A sliding stage hangs on a linear rail at its left and rests on one fixed roller at its right. The runner is the track that the roller meets.
- Datum: the stage's front edge and flat underside. The stage is anodised aluminium, 15 mm thick, and open from above during assembly.
- The roller is steel, 10 mm across and 7 mm wide. It runs 174 mm to the right of the rail, with its top 5 mm below the stage.
- As the stage travels 225 mm, the contact moves from 32 to 257 mm behind the front edge.
- Load: 59 N of stage and full cassette, centred 95.5 mm from the rail, plus a 20 N push on the stage's right edge, 201.5 mm from the rail.
- Nothing may stand out of the track.
- It runs dry in Class 1 clean air and must shed as little as possible.
- 60 a year.

Rolling steel on the stage itself would wear through its anodised layer and shed particles, so the roller gets a stainless track. It carries 59 × 95.5 / 174 = 32 N from the stage and 20 × 201.5 / 174 = 23 N from a push, 55 N in all.

The gap asks for 5 mm of thickness, and 6 mm of width lies wholly on the 7 mm roller. Bright flat bar of 303 already has that section and a smooth face, so the piece is only sawn to length, drilled, tapped, deburred and passivated.

At 250 mm it outlasts the 225 mm of travel by 10 mm in front and 15 mm behind, so the roller never meets an end.

Screw heads on the running face would be in the way. I therefore tap four M3 holes through the bar, 70 mm apart, and drive the screws from above through the stage. Their tips end 0.5 mm inside the running face. The roller crosses all four holes, so their rims are deburred until nothing stands out of that face.

The part in OpenSCAD (millimetres):

```openscad
// Runner. The origin is the middle of its upper face, which lies on the stage's underside,
// 147 mm behind the stage's front edge; y runs to the rear and z up.

$fn = 96;

STRIP_SCREW_DY = [-105, -35, 35, 105];
RUNNER = [6, 250, 5];
eps = 0.01;

// Holes of diameter d, bored down from z = 0 at each place.
module bored(places, d, depth) {
    for (place = places)
        translate([place[0], place[1], -depth - eps])
            cylinder(d = d, h = depth + 2 * eps);
}

difference() {
    translate([-RUNNER[0] / 2, -RUNNER[1] / 2, -RUNNER[2]])
        cube(RUNNER);
    bored([for (dy = STRIP_SCREW_DY) [0, dy]], 3, RUNNER[2]);
}
```
